Please design the member that carries wing bending across the body of a swept-wing drone. It also sets the wings' angles, so it must hold them for life.

On each side it is bonded into a carbon socket tube with a bore of 8.1 mm. In aircraft axes (x aft of the nose, y sideways, z up from the root plane) the sockets' centrelines pass through (156, ±61.8, -4.2). From there they run outward, swept back 30 degrees and rising 3. Each socket's mouth is 10 mm out from that point, and the wing's own strut fills it from 51 mm outward. Between the two points the member must stay straight over y ±39, because an electronics tray is bonded on it.

In a 4 g pull-out each wing lifts 20 N, 339 mm out along the socket line. Assume that this member takes it all. 1,500 a year.

One continuous tube has no joint at the place of highest moment, and two bends in it set sweep and dihedral together. I bend it from 6061 in the T4 temper and age it to T6 afterwards: a 32 mm bend radius stretches the tube's outer side by 4/32, or 12.5%, and a tube that is already T6 can crack from about 8 to 10%. It is 8 mm outside and 6 inside, which fits the sockets with a 0.045 mm glue line once the tube is anodised.

At the socket's mouth the moment is 20 N x 0.329 m = 6.6 N m. The section modulus is 34.4 mm³, so the stress there is 192 MPa. It is highest at the tray's edge, y = 39. There the load is 316 mm out sideways and 170 mm aft, which gives 6.3 N m of bending and 3.4 N m of twist. Together they count as √(6.3² + 0.75 x 3.4²) = 7.0 N m, or 203 MPa against 240 at yield. A 7 x 5 mm tube would reach about 280 and stay bent.

The bend radius is 32 mm, four diameters. Each bend then uses only 8.6 mm of the leg, so the tube is straight again before it enters the socket. The middle stays straight to y ±53, enough for the tray. Each leg goes 40 mm into its socket and stops 1 mm short of the strut. The ends are chamfered 0.2 mm so that they do not scrape the glue off.

The tube is anodised 0.01 mm thick, because nothing else keeps aluminium and carbon apart where the glue line runs thin. Where bare aluminium touches carbon, damp makes it corrode, and the bond can let go. Anodising comes last: bending and the heat of ageing would crack the layer, and a later cut would bare the ends. It is left unsealed, because glue holds poorly on a sealed layer. The rack leaves bare marks, so it may grip the tube only within y ±39, clear of the carbon. Half of the layer grows outward, which takes 0.005 mm from the glue line; the other half comes out of the metal and costs less than 1% of the section modulus.

The part in CadQuery (millimetres):

```python
"""Front joiner."""

import math
import cadquery as cq

SWEEP, DIHEDRAL = 30, 3
ROOT_X, ROOT_Y = 174, 189
MAIN_C = 48
MAIN_Z = 2
MAIN_SPAN = (-68, 270)
FRONT_JOINER, FRONT_BEND, FRONT_END = (8, 6), 32, MAIN_SPAN[0] - 1  # tube before anodising, which adds 0.01 to its outside diameter
JOINER_EDGE = 0.2
FRONT_X = 156
SIN, COS = math.sin(math.radians(SWEEP)), math.cos(math.radians(SWEEP))


def wing_frame(side):
    tilt = math.radians(DIHEDRAL)
    return cq.Plane(
        origin=(ROOT_X, side * ROOT_Y, 0),
        xDir=(COS, -side * SIN, 0),
        normal=(-SIN * math.sin(tilt), -side * COS * math.sin(tilt), math.cos(tilt)),
    )


def on_wing(c, s, z, side=1):
    return wing_frame(side).toWorldCoords((c, side * s, z))


def crossing(c, z, x):
    """The s at which a strut's line meets the joiner's middle at x."""
    return (x - on_wing(c, 0, z).x) / SPAN_WAY.x


SPAN_WAY = on_wing(0, 1, 0) - on_wing(0, 0, 0)
FRONT_S = crossing(MAIN_C, MAIN_Z, FRONT_X)
FRONT_NODE = on_wing(MAIN_C, FRONT_S, MAIN_Z)


def joiner_corners(c, z, node, end):
    return [on_wing(c, end, z, -1), cq.Vector(node.x, -node.y, node.z), node, on_wing(c, end, z)]


FRONT_CORNERS = joiner_corners(MAIN_C, MAIN_Z, FRONT_NODE, FRONT_END)
size = FRONT_JOINER
corners = FRONT_CORNERS
radius = FRONT_BEND

path = cq.Wire.makePolygon(corners).fillet(radius)

result = (
    cq.Workplane(cq.Plane(origin=corners[0], normal=corners[1] - corners[0]))
    .circle(size[0] / 2)
    .circle(size[1] / 2)
    .sweep(path)
    .faces("%PLANE")
    .edges(cq.selectors.LengthNthSelector(-1))
    .chamfer(JOINER_EDGE)
)
```
